This bracket carries a stage's motor and the thrust bearings of its ball screw. x runs from the base's end face toward the motor, y from the centreline, heights from the mounting face. The screw's axis is at height 15.

- Base: M3 threads at y ±18, height 7; 4 mm dowels at y ±14, height 10, standing out 2.5.
- Bearings: 15 mm outside, from x 3.5 to 13.5, clamped by an M16 × 0.75 ring flush at x 0.
- Locknut and 16 mm coupling: x 15.3 to 33.7. Their screws, at x 17.3 and 22.7, are reached from below; a sheet cover with M2 screws at x 23.5, y ±7 closes the access.
- Motor: face at x 36, 28 square, pilot 22 × 2, M2.5 threads on a 23 square. It aligns through the coupling.
- Cable plate, either side: M2.5 at x 20.6, heights 9.4 and 15.6.
- Sensor leads leave the base's end between y -9 and -4 and cross underneath at x 11 to 15, up to height 4.

Thrust is 740 N either way. Stay below height 30. 300 a year.

Three hundred a year suits milling from 6061-T6 billet. The bracket is left bare, so its seats and threads keep their size.

One stepped bore holds everything on the axis. The bearings sit against a shoulder 1.5 mm thick, where 740 N shears only 740 / (π × 15 × 1.5) = 10 MPa. Beyond it the bore opens to 17.5 mm, so the coupling turns with 0.75 mm around its hubs. The pilot seat is 22.1 mm, which lets the motor settle before its screws are tightened.

Ears 5 mm thick reach the base's screws. A pull of 740 N at height 15 tips the bracket about the ears' lower edge at height 2, so each M3 screw holds 740 × 13 / (2 × 5) = 960 N.

The underside is at height 5, above the leads. A 15 × 8 mm window in it shows the locknut's screw and the clamp screw of the coupling's hub on the ball screw. The motor flange is 5.5 mm thick. Two long grooves, 0.9 mm deep, and notches in the underside make room for the lower motor screws and their driver.

The part in CadQuery (millimetres):

```python
"""Motor bracket. Its face on the base lies at x = 0; heights are those over the mounting face."""

import math
import cadquery as cq

THREAD = {2: (0.4, 1.6, 2.2), 2.5: (0.45, 2.05, 2.9), 3: (0.5, 2.5, 3.4), 4: (0.7, 3.3, 4.5)}
FINE_PITCH = 0.75  # bearing ring and locknut
MOUTH = 0.2  # countersink at a tapped or reamed hole, a side
LEAD_IN = 0.3
AXIS_Z = 15
END_HOLE_Y = 18
END_HOLE_Z = 7
DOWEL_Y = 14
DOWEL_Z = 10
DOWEL_D = 4
DOWEL_OUT = 2.5
BRACKET_L = 36
FLANGE_T = 5.5
FLANGE_X = BRACKET_L - FLANGE_T
FRAME, FRAME_CORNER = 28, 1
BELLY_Z, SHELF_Z, SHELF_BEVEL = 5, 24, 1.5
CROWN_X, CROWN_W, CROWN_Z, CROWN_R = 2, 12, 25.5, 2
EAR_T, EAR_Y, EAR_Z0, EAR_Z1, EAR_R, EAR_BLEND = 5, 25, 2, 13, 2.5, 2
SCALLOP_Y, SCALLOP_Z, SCALLOP_DEEP, SCALLOP_R = 10, 18, 4, 2.5
RING_D = 16
RING_L = 3.5
RING_TAP, RING_CORE = 3.6, 4.8  # depths in the bracket
BEARING_D = 15
BEARING_W = 5
SHOULDER_X, SHOULDER_T, SHOULDER_D = RING_L + 2 * BEARING_W, 1.5, 12.5
ROOM_D = 17.5  # round the coupling
WINDOW_X, WINDOW_L, WINDOW_W, WINDOW_R = 22.5, 15, 8, 2  # in the underside
COVER_SCREW = (23.5, 7)
COVER_THREAD = 3
HEAD_WAY_D, HEAD_NOTCH_L, HEAD_NOTCH_Y, HEAD_NOTCH_Z = 4.8, 4, 9, 6.2  # for the lower motor screws
SIDE_HOLES = [(20.6, 15.6, 2.5, 5.5), (20.6, 9.4, 2.5, 3.8), (24.8, 7.5, 2, 3), (32.7, 7.5, 2, 3)]  # x, z, thread, its depth
MOTOR_PITCH = 23
MOTOR_SPOTS = [(i * MOTOR_PITCH / 2, j * MOTOR_PITCH / 2) for i in (-1, 1) for j in (-1, 1)]
PILOT_D = 22
PILOT_H = 2
PILOT_SEAT_D = PILOT_D + 0.1  # the motor settles on the coupling before its screws are tightened


def turned(profile):
    """A round body about z, from its (radius, z) corners."""
    return cq.Workplane("XZ").polyline(profile).close().revolve(360, (0, 0, 0), (0, 1, 0)).val()


def drill_point(d):
    return d / 2 * math.tan(math.radians(20))


def core_depth(d, deep):
    """The tap drill goes this deep, at its full diameter, under a thread of that depth."""
    return round(deep + 1.5 * THREAD[d][0] + 0.05, 2)


def tapped(d, deep):
    """A tapped hole down from z = 0, with a countersunk mouth."""
    core, end = THREAD[d][1], core_depth(d, deep)
    return turned([(0, 0), (d / 2 + MOUTH, 0), (d / 2, -MOUTH), (d / 2, -deep), (core / 2, -deep), (core / 2, -end), (0, -end - drill_point(core))])


def reamed(d, deep):
    """A dowel's hole, drilled a little deeper than it is reamed or ground."""
    core, end = d - 0.1, deep + 0.6
    return turned([(0, 0), (d / 2 + MOUTH, 0), (d / 2, -MOUTH), (d / 2, -deep), (core / 2, -deep), (core / 2, -end), (0, -end - drill_point(core))])


def facing(point, way):
    """A place whose z axis points that way."""
    return cq.Plane(origin=point, normal=way).location


side, core = FRAME / 2, RING_D - FINE_PITCH

bracket = (
    cq.Workplane("XY", origin=(0, 0, BELLY_Z))
    .box(FLANGE_X, FRAME, SHELF_Z - BELLY_Z, centered=(False, True, False))
    .edges("|X and >Z")
    .chamfer(SHELF_BEVEL)
)

# the NEMA 11 square that the motor and its flange share
flange = (
    cq.Workplane("YZ", origin=(FLANGE_X, 0, AXIS_Z))
    .rect(FRAME, FRAME)
    .extrude(FLANGE_T)
    .edges("|X")
    .chamfer(FRAME_CORNER)
)

ears = (
    cq.Workplane("YZ")
    .moveTo(0, BELLY_Z)
    .lineTo(side, BELLY_Z)
    .lineTo(side, EAR_Z0)
    .lineTo(EAR_Y - EAR_R, EAR_Z0)
    .tangentArcPoint((EAR_R, EAR_R))
    .lineTo(EAR_Y, EAR_Z1 - EAR_R)
    .tangentArcPoint((-EAR_R, EAR_R))
    .lineTo(side + EAR_BLEND, EAR_Z1)
    .tangentArcPoint((-EAR_BLEND, EAR_BLEND))
    .lineTo(0, EAR_Z1 + EAR_BLEND)
    .mirrorY()
    .extrude(EAR_T)
)

# crown over the bearings and the coupling, blended into the flange
crown = (
    cq.Workplane("XY", origin=(0, 0, SHELF_Z))
    .moveTo(CROWN_X, 0)
    .lineTo(CROWN_X, CROWN_W / 2)
    .lineTo(FLANGE_X - CROWN_R, CROWN_W / 2)
    .tangentArcPoint((CROWN_R, CROWN_R))
    .lineTo(FLANGE_X, 0)
    .mirrorX()
    .extrude(CROWN_Z - SHELF_Z)
)
bracket = bracket.union(flange).union(ears).union(crown)

scallop = (
    cq.Workplane("XY", origin=(0, SCALLOP_Y, SCALLOP_Z))
    .box(SCALLOP_DEEP, FRAME - SCALLOP_Y, 2 * SHELF_Z - SCALLOP_Z, centered=False)
    .edges("|X")
    .fillet(SCALLOP_R)
)
bracket = bracket.cut(scallop).cut(scallop.mirror("XZ"))

bore = [(RING_D / 2 + MOUTH, 0), (RING_D / 2, MOUTH), (RING_D / 2, RING_TAP), (core / 2, RING_TAP), (core / 2, RING_CORE),
        (BEARING_D / 2, RING_CORE), (BEARING_D / 2, SHOULDER_X), (SHOULDER_D / 2, SHOULDER_X), (SHOULDER_D / 2, SHOULDER_X + SHOULDER_T),
        (ROOM_D / 2, SHOULDER_X + SHOULDER_T), (ROOM_D / 2, BRACKET_L - PILOT_H - 0.2), (PILOT_SEAT_D / 2, BRACKET_L - PILOT_H - 0.2),
        (PILOT_SEAT_D / 2, BRACKET_L - LEAD_IN), (PILOT_SEAT_D / 2 + LEAD_IN, BRACKET_L)]  # ends in the seat for the NEMA 11 pilot
bracket = bracket.cut(turned([(0, 0), *bore, (0, BRACKET_L)]).moved(facing((0, 0, AXIS_Z), (1, 0, 0))))

# way for the lower motor screws
head_ways = (
    cq.Workplane("YZ")
    .pushPoints([(y, AXIS_Z + z) for y, z in MOTOR_SPOTS if z < 0])
    .circle(HEAD_WAY_D / 2)
    .extrude(FLANGE_X)
)
head_notches = (
    cq.Workplane("XY")
    .pushPoints([(FLANGE_X - HEAD_NOTCH_L / 2, s * (HEAD_NOTCH_Y + 5)) for s in (-1, 1)])
    .slot2D(10, HEAD_NOTCH_L, 90)
    .extrude(HEAD_NOTCH_Z)
)
# window to the coupling and the locknut
window = (
    cq.Workplane("XY", origin=(WINDOW_X, 0, 0))
    .box(WINDOW_L, WINDOW_W, AXIS_Z, centered=(True, True, False))
    .edges("|Z")
    .fillet(WINDOW_R)
)
bracket = bracket.cut(head_ways).cut(head_notches).cut(window)

motor_holes = (
    cq.Workplane("YZ", origin=(FLANGE_X, 0, AXIS_Z))
    .pushPoints(MOTOR_SPOTS)
    .circle(THREAD[2.5][2] / 2)
    .extrude(FLANGE_T)
)
end_holes = (
    cq.Workplane("YZ")
    .pushPoints([(s * END_HOLE_Y, END_HOLE_Z) for s in (-1, 1)])
    .circle(THREAD[3][2] / 2)
    .extrude(EAR_T)
)
bracket = bracket.cut(motor_holes).cut(end_holes)

for s in (-1, 1):
    bracket = bracket.cut(reamed(DOWEL_D + 0.02, DOWEL_OUT + 0.5).moved(facing((0, s * DOWEL_Y, DOWEL_Z), (-1, 0, 0))))
    bracket = bracket.cut(tapped(2, COVER_THREAD).moved(facing((COVER_SCREW[0], s * COVER_SCREW[1], BELLY_Z), (0, 0, -1))))
    for x, z, d, deep in SIDE_HOLES:  # the cable plate fits on either side, by the M2.5 threads; the M2 threads are spare
        bracket = bracket.cut(tapped(d, deep).moved(facing((x, s * side, z), (0, s, 0))))

result = bracket
```
